**Background:** a delivery robot's battery stands on a chassis floor and must stay put over sills, yet come out from above for service. Positions are x aft of the drive axle, y from the middle, z from the road.

- Battery: x 52 to 234, y ±87, z 28 to 178, 8.5 kg. A jolt may throw it upward with 170 N. Two chassis beams, 3 mm from its sides, hold it sideways.
- Two foam pads, 25 x 25 x 5 mm, lie on its top and should be squeezed by about 30%.
- A socket on the battery's top begins 17 mm from the middle line.
- Threads: M5 at x 34 on the floor (z 28), and M5 at x 262 on a plate whose top is z 123; both at y 0.
- Switchgear leaves room at the rear thread only within y ±14 and up to x 274.
- Screws are driven from above.
- 150 a year.

A hoop over the middle of the pack, with one screw at each end, holds it down and lengthwise. It is cut from 2 mm S235 and folded four times, and both screws face upward.

The feet lie at different heights, one on the floor and one on the plate at z 123, so the rear leg is shorter. The legs stand 1 mm clear of the battery at each end. The top runs 3.5 mm above it, which squeezes the 5 mm pads by 30% and takes up the pack's height tolerance.

A width of 25 mm passes the socket with 4.5 mm to spare and fits between the switchgear. The rear foot ends at x 272.

The rear foot is the weak place. Half of 170 N acts 26 mm from its screw, where the 5.5 mm hole leaves 19.5 mm of width: 85 x 26 / (19.5 x 2² / 6) = 170 MPa, below the 235 MPa yield.

The model, in OpenSCAD:

```openscad
// Battery strap.

$fn = 96;

CLEAR_M5 = 5.5;  // clearance hole, ISO 273 medium
CASTOR_H = 113;
BRIDGE_T = 10;
BRIDGE_TOP = CASTOR_H + BRIDGE_T;
STRAP_SCREW_XS = [34, 262];
WELL_Z = 25;
WELL_T = 3;
BATTERY_X = [52, 234];
BATTERY_H = 150;
STRAP_W = 25;
STRAP_T = 2;
STRAP_PLAY = 1;
PAD_GAP = 3.5;
BATTERY_Z = WELL_Z + WELL_T;
eps = 0.01;

function heading(a, b) = atan2(b.y - a.y, b.x - a.x);
function normal(angle) = [-sin(angle), cos(angle)];

// An arc round the bend at p, shifted to the left of the middle line.
function bend(before, p, after, radius, shift) =
    let (
        start = heading(before, p),
        change = heading(p, after) - start,
        sweep = atan2(sin(change), cos(change)),
        r = sign(sweep) * radius,
        centre = p + r * (normal(start) + normal(start + sweep)) / (1 + cos(sweep)),
        steps = ceil($fn * abs(sweep) / 360)
    )
    [for (i = [0 : steps]) centre - (r - shift) * normal(start + sweep * i / steps)];

// One side of the sheet, from the first point to the last.
function side(points, radius, shift) =
    let (n = len(points) - 1)
    [
        points[0] + shift * normal(heading(points[0], points[1])),
        for (i = [1 : n - 1])
            each bend(points[i - 1], points[i], points[i + 1], radius, shift),
        points[n] + shift * normal(heading(points[n - 1], points[n]))
    ];

// The section of a sheet whose middle runs through points, bent to an inside radius.
module folded(points, thickness, radius) {
    middle = radius + thickness / 2;
    left = side(points, middle, thickness / 2);
    right = side(points, middle, -thickness / 2);
    polygon(concat(right, [for (i = [len(left) - 1 : -1 : 0]) left[i]]));
}

// A bent sheet from its middle line in x and z, half to each side.
module bent_strip(points, thickness, radius, half) {
    rotate([90, 0, 0])
        linear_extrude(height = 2 * half, center = true)
            folded(points, thickness, radius);
}

h = STRAP_T / 2;
x0 = BATTERY_X[0] - STRAP_PLAY - h;
x1 = BATTERY_X[1] + STRAP_PLAY + h;
top = BATTERY_Z + BATTERY_H + PAD_GAP + h;
points = [
    [STRAP_SCREW_XS[0] - 10, BATTERY_Z + h],
    [x0, BATTERY_Z + h],
    [x0, top],
    [x1, top],
    [x1, BRIDGE_TOP + h],
    [STRAP_SCREW_XS[1] + 10, BRIDGE_TOP + h]
];
screw_zs = [BATTERY_Z, BRIDGE_TOP];

difference() {
    bent_strip(points, STRAP_T, STRAP_T, STRAP_W / 2);
    for (i = [0, 1])
        translate([STRAP_SCREW_XS[i], 0, screw_zs[i] - eps])
            cylinder(d = CLEAR_M5, h = STRAP_T + 2 * eps);
}
```
